- Carries hot refrigerant gas from a compressor to its condenser.
- Datum: the mouth of the compressor's socket; x outward, which is to the left seen from the machine's front, y rearward, z up.
- The condenser's socket has its mouth at x = 0, y = 424, z = 61. Both sockets face outward, are made for 3/8 inch tube, and take 8 mm of it for brazing.
- Beside the compressor, its casing reaches x = 36; a side panel stands at x = 64.
- The machine's base plate lies at z = −267.
- The compressor shakes on rubber mounts and the condenser is fixed, so the line must give.
- A cut-out limits the pressure to 28 bar.
- Indoor machine; 300 a year.

A direct run between the sockets would pass the compressor's shaking into the brazed joints. I take the line out by 48 mm, down 168 mm, back 424 mm, up 229 mm and in again. The long legs bend and twist a little instead of the joints.

Soft 3/8 inch copper tube, 9.52 × 0.8 mm, suits brazing and bends cold. All four bends are 90° with a 20 mm centreline radius, so one tool setting makes the pipe, from about 0.9 m of tube.

At x = 48 the tube clears the casing by 7 mm and the panel by 11 mm, which leaves room for movement. The pressure is mild for it: 2.8 × 7.92 / (2 × 0.8) = 14 MPa in the wall.

The model, in CadQuery:

```python
"""Main discharge pipe. The mouth of the compressor's socket lies at (-135, 210, -172), and outward is -x."""

import math
import cadquery as cq

PLATE = 3
CAB_LOW = 130
FLOOR = CAB_LOW + PLATE
FREEZER = (30, 227, 575)
FZ_LOW = FLOOR - FREEZER[2]
FZ_BASE = FZ_LOW + PLATE
COMPRESSORS = {"main": (-88, 160, 220, 235), "hopper": (88, 135, 190, 165)}  # x, width, length, height
DISCHARGE_Y = 210
PIPE_D, PIPE_WALL, PIPE_R, PIPE_X, SOCKET_X = 9.52, 0.8, 20, 183, (127, 135)  # 3/8 inch copper
DISCHARGE_LOW = -340
CONDENSER_H = 310
CONDENSER_INLET = (634, FZ_BASE + CONDENSER_H + 18)


def socket_height(which):
    return FZ_BASE + COMPRESSORS[which][3] + 32


def pipe_route(which):
    """The corners of the discharge line. Long loops let the compressors shake on their mounts."""
    side = math.copysign(1, COMPRESSORS[which][0])
    inner, outer, z = side * SOCKET_X[0], side * PIPE_X, socket_height(which)
    return [
        (inner, DISCHARGE_Y, z),
        (outer, DISCHARGE_Y, z),
        (outer, DISCHARGE_Y, DISCHARGE_LOW),
        (outer, CONDENSER_INLET[0], DISCHARGE_LOW),
        (outer, *CONDENSER_INLET),
        (inner, *CONDENSER_INLET),
    ]


route = pipe_route("main")
path = cq.Wire.makePolygon([cq.Vector(*corner) for corner in route]).fillet(PIPE_R)

result = (
    cq.Workplane("YZ", origin=route[0])
    .circle(PIPE_D / 2)
    .circle(PIPE_D / 2 - PIPE_WALL)
    .sweep(path)
)
```
